- Guides three motor leads through a cast wall into a terminal box, protects them from its edges, and holds them against a pull.
- Datum: the outside of the wall, at the window's centre.
- Window: 15.8 x 7.8 mm with 3 mm corners, narrowing inward by 3° a side. The wall is 5.6 mm thick and curved to 57 mm radius.
- Leads: silicone insulated, 2.2 mm across, side by side.
- Inside, the winding begins 12 mm behind the datum, and the leads, which are tied to its head, come down in front of it. The top of the stator's core is 5 mm below the datum.
- In the box, a terminal board stands 7 mm in front of the wall, its upper edge 6.5 mm below the datum. Its two fixing posts rise from the wall on either side of the window, with 20 mm between them.
- Fitted from the box side, over the leads' bare ends, with no tools.
- Warm motor, some oil mist. 12,000 needed yearly.

Gripping wires, lining an edge and snapping in by hand are all jobs for rubber: NBR, compression moulded.

A 2 mm flange reaches 1.6 mm beyond the window and stops the bush on the outside. The neck is 0.6 mm over the window's size and follows its 3° taper, so it seats snugly. Behind the wall, 6.2 mm in, a 0.6 mm bead snaps out and holds it. A sloping nose leads it through. The whole ends 7.6 mm in, which leaves more than 4 mm before the winding for the 2.2 mm leads to come down.

The leads pass a 4 mm thick web in three holes of 2.1 mm, 4 mm apart. Each hole is 0.1 mm under the lead, so it grips, but lightly: about 0.1 MPa on 28 mm² of lead, or 3 N at a friction of 1, to which the squeeze in the window adds a few newtons. That steadies the leads; a firm tug slips them through, and the ties at the winding must take it. Beyond the web only a skirt of about 1.3 mm lines the window; being thin, it folds inward as the bead passes and as it strips from the mould.

The model, in build123d:

```python
"""Lead bush. A grommet that grips the three leads; z = 0 bears on the motor's wall."""

from math import radians, tan
from build123d import *

WINDOW_W = 16
WINDOW_H = 8
WINDOW_R = 3
BUSH_L = 6.2
BUSH_FLANGE = 2
BUSH_RIM = 1.5
BUSH_FIT = 0.4
BUSH_WEB, BUSH_WALL, BUSH_BEAD, BUSH_NOSE = 4, 1.3, 0.6, 1.4  # the web grips the leads; a skirt lines the window, and its bead snaps behind the wall
LEAD_D = 2.2
LEAD_PITCH = 4
LEAD_GRIP = 0.1


def lean(length, angle):
    return length * tan(radians(angle))


LEAD_HOLES = (-LEAD_PITCH, 0, LEAD_PITCH)

def window(grow):
    return WINDOW_W + 2 * grow, WINDOW_H + 2 * grow, WINDOW_R + grow
neck = BUSH_FIT / 2 - lean(BUSH_L, 3)
with BuildPart() as part:
    with BuildSketch():
        RectangleRounded(*window(BUSH_RIM))
    extrude(amount=BUSH_FLANGE, taper=3)
    with BuildSketch():
        RectangleRounded(*window(BUSH_FIT / 2))
    extrude(amount=BUSH_L, dir=(0, 0, -1), taper=3)
    with BuildSketch(Plane.XY.offset(-BUSH_L)):
        RectangleRounded(*window(neck + BUSH_BEAD))
    extrude(amount=BUSH_NOSE, dir=(0, 0, -1), taper=35)
    with BuildSketch(Plane.XY.offset(BUSH_FLANGE - BUSH_WEB)):
        RectangleRounded(*window(neck - BUSH_WALL))
    extrude(amount=BUSH_L, dir=(0, 0, -1), taper=-1, mode=Mode.SUBTRACT)
    with Locations(*((y, 0) for y in LEAD_HOLES)):
        Hole((LEAD_D - LEAD_GRIP) / 2)

result = part.part
```
